A vacuum pump's fan blows cooling air forward under a plastic hood that is open below. This part shuts the opening, so that the air passes the pump's fins. Datum: the foot's deck, the shaft's vertical plane and the inside of the hood's rear wall.
- It fills the 1.52 mm between deck and motor feet. M8 studs: ±70 mm across, 81 and 181 mm forward. M5 screws: ±65 mm, 300 mm forward.
- Hood opening: 212 mm wide at the rear, widening 1.1° a side. Its edges lie 6 to 12 mm up and need steadying sideways. On the left the hood is cut away from 125 to 213 mm forward, from its underside up to the terminal box.
- The hood's rear wall needs M5 threads ±98 mm across, 51.5 mm up.
- Motor cowl: 174 mm across, axis 91.5 mm up.
- Two cable glands, 25 mm across flats, hang 95 mm to the left, 149 and 189 mm forward, under a terminal box 41.5 mm up.
- Fins reach down to 6.6 mm and a screw boss to 5.2 mm; another hood begins 332 mm forward.
- 3,000 a year.

A flat floor with upright edges does the whole job, so this is one sheet of 5052-H32 aluminium, laser cut, bent and powder coated. It needs no press tool at 3,000 a year, and the alloy takes the 2 mm bends. The 1.52 mm thickness fills the space under the motor's feet, which clamp it.

- **Side rims** rise to 12 mm and follow the hood's opening with 0.2 mm of play. They close the gap and stop the hood's sides from moving inward.
- **Rear ears** lie against the hood's rear wall and hold clinch nuts for its two screws. Their 88 mm radius clears the cowl by 1 mm.
- **Cable opening:** 88 mm long in the floor, starting 85 mm left of centre. A cheek at each end, with 81 mm between the two, stands up to 1.5 mm below the terminal box, so air running along the hood's side doesn't drop straight out there. Relief cuts free the roots of these bends.

The floor ends at 328 mm, 4 mm short of the next hood, and passes 5 mm below the fins and 3.7 mm below the boss.

The model, in CadQuery:

```python
"""Air guide.

Forward is -Y and up is +Z. The origin lies on the deck, 195 mm forward of the inside of the hood's rear wall.
Depths count forward from 46 mm behind the inside of that wall.
"""

import math
import cadquery as cq

HOOD_REAR = 43
SEAM = 378
BOX_DEPTH = 215
FOOT_DEPTH = 241
HALF_WIDTH = 125
HOOD_WALL = 3
BELLY, BELLY_DRAFT, COWL_OPENING_R = 212, 1.1, 88  # open underside and rear wall
REAR_SCREWS = [(-98, -40), (98, -40)]
GLAND_NOTCH = 88
MOTOR_LENGTH = 283
SHAFT_HEIGHT = 90
MOTOR_FEET = [(x, back) for x in (-70, 70) for back in (56, 156)]  # bare under the washers, so that the studs earth the foot
BOX_TOP = 110
POST_HOLE = (5, 10.5, 4.2, 13)
STUD_HOLE = (8, 17, 6.8, 19)
GUIDE_T, GUIDE_R, GUIDE_FRONT, GUIDE_PLAY, GUIDE_RIM, GUIDE_CHEEK, GUIDE_EAR, CLINCH_HOLE = 1.52, 2, SEAM - 4, 0.2, 8.5, 36.5, 70, 6.4
DECK_WIDTH = 170
DECK_STUDS = [(x, FOOT_DEPTH - MOTOR_LENGTH + back) for x, back in MOTOR_FEET]
GUIDE_SCREWS = [(-65, -105), (65, -105)]
DECK_HOLES = [(DECK_STUDS, STUD_HOLE), (GUIDE_SCREWS, POST_HOLE)]
GUIDE_REAR = HOOD_REAR + HOOD_WALL + GUIDE_T + GUIDE_R


def guide_edge(way, depth):
    """Where the flat floor ends, on the left (-1) or the right (1)."""
    belly = BELLY / 2 + (depth - HOOD_REAR - HOOD_WALL) * math.tan(math.radians(BELLY_DRAFT))
    return cq.Vector(way * (belly - GUIDE_PLAY - GUIDE_T - GUIDE_R), FOOT_DEPTH - depth)


def guide_floor():
    corners = [(-1, GUIDE_FRONT), (1, GUIDE_FRONT), (1, GUIDE_REAR), (-1, GUIDE_REAR)]
    floor = cq.Workplane("XY").polyline([guide_edge(*corner).toTuple()[:2] for corner in corners]).close()
    for places, (d, *_) in DECK_HOLES:
        floor = floor.pushPoints(places).circle((d + 1) / 2)
    floor = floor.extrude(GUIDE_T)
    for width, height in ((HALF_WIDTH, GLAND_NOTCH), (3, GLAND_NOTCH + 3)):  # the cables' way out, and bend reliefs
        floor = floor.cut(
            cq.Workplane("XY")
            .moveTo(-DECK_WIDTH / 2 - width / 2, FOOT_DEPTH - BOX_DEPTH)
            .rect(width, height)
            .extrude(GUIDE_T)
        )
    return floor


def upright(at, along, outline):
    """A wall facing outward, with the bend under the first side of its outline."""
    origin = cq.Vector(at.x, at.y, GUIDE_T + GUIDE_R)
    wall = (
        cq.Workplane(cq.Plane(origin, along, along.cross(cq.Vector(0, 0, 1))))
        .workplane(offset=GUIDE_R)
        .polyline(outline)
        .close()
        .extrude(GUIDE_T)
    )
    start, end = outline[0][0], outline[1][0]
    bend = (
        cq.Workplane(cq.Plane(origin, along, cq.Vector(0, 0, -1)))
        .moveTo((start + end) / 2, GUIDE_R + GUIDE_T / 2)
        .rect(abs(end - start), GUIDE_T)
        .revolve(90, (0, 0), (1, 0))
    )
    return wall.union(bend)


def guide_walls():
    walls, rear, notch = [], GUIDE_REAR + 6, GLAND_NOTCH / 2 + 6
    for way, start, end in ((1, GUIDE_FRONT, rear), (-1, rear, BOX_DEPTH - notch), (-1, BOX_DEPTH + notch, GUIDE_FRONT)):  # rims, which steady the hood's sides
        along = guide_edge(way, end) - guide_edge(way, start)
        rim = [(0, 0), (along.Length, 0), (along.Length, GUIDE_RIM), (0, GUIDE_RIM)]
        walls.append(upright(guide_edge(way, start), along, rim))
    for way in (-1, 1):  # cheeks beside the glands
        edge, inner, outer = guide_edge(1, BOX_DEPTH + way * GLAND_NOTCH / 2), DECK_WIDTH / 2 + 3, BOX_TOP + 6
        corners = [(inner, 0), (edge.x, 0), (edge.x, 5), (outer, 5), (outer, GUIDE_CHEEK), (inner, GUIDE_CHEEK)]
        cheek = [(way * x, y) for x, y in corners]
        walls.append(upright(cq.Vector(0, edge.y), cq.Vector(-way, 0, 0), cheek))

    # ears round the cowl, for the hood's screws
    root, outer = guide_edge(1, GUIDE_REAR).x, BELLY / 2 - 0.5
    corners = [(40, 0), (root, 0), (outer, GUIDE_RIM), (outer, GUIDE_EAR), (40, GUIDE_EAR)]
    openings = (
        cq.Workplane("XZ", origin=(0, FOOT_DEPTH - GUIDE_REAR + GUIDE_R, GUIDE_T + SHAFT_HEIGHT))
        .circle(COWL_OPENING_R)
        .pushPoints(REAR_SCREWS)
        .circle(CLINCH_HOLE / 2)
        .extrude(-GUIDE_T)
    )
    for way in (-1, 1):
        ear = [(way * x, y) for x, y in corners]
        walls.append(upright(cq.Vector(0, FOOT_DEPTH - GUIDE_REAR), cq.Vector(-1, 0, 0), ear).cut(openings))
    return walls


guide = guide_floor()
for wall in guide_walls():
    guide = guide.union(wall)

result = guide
```
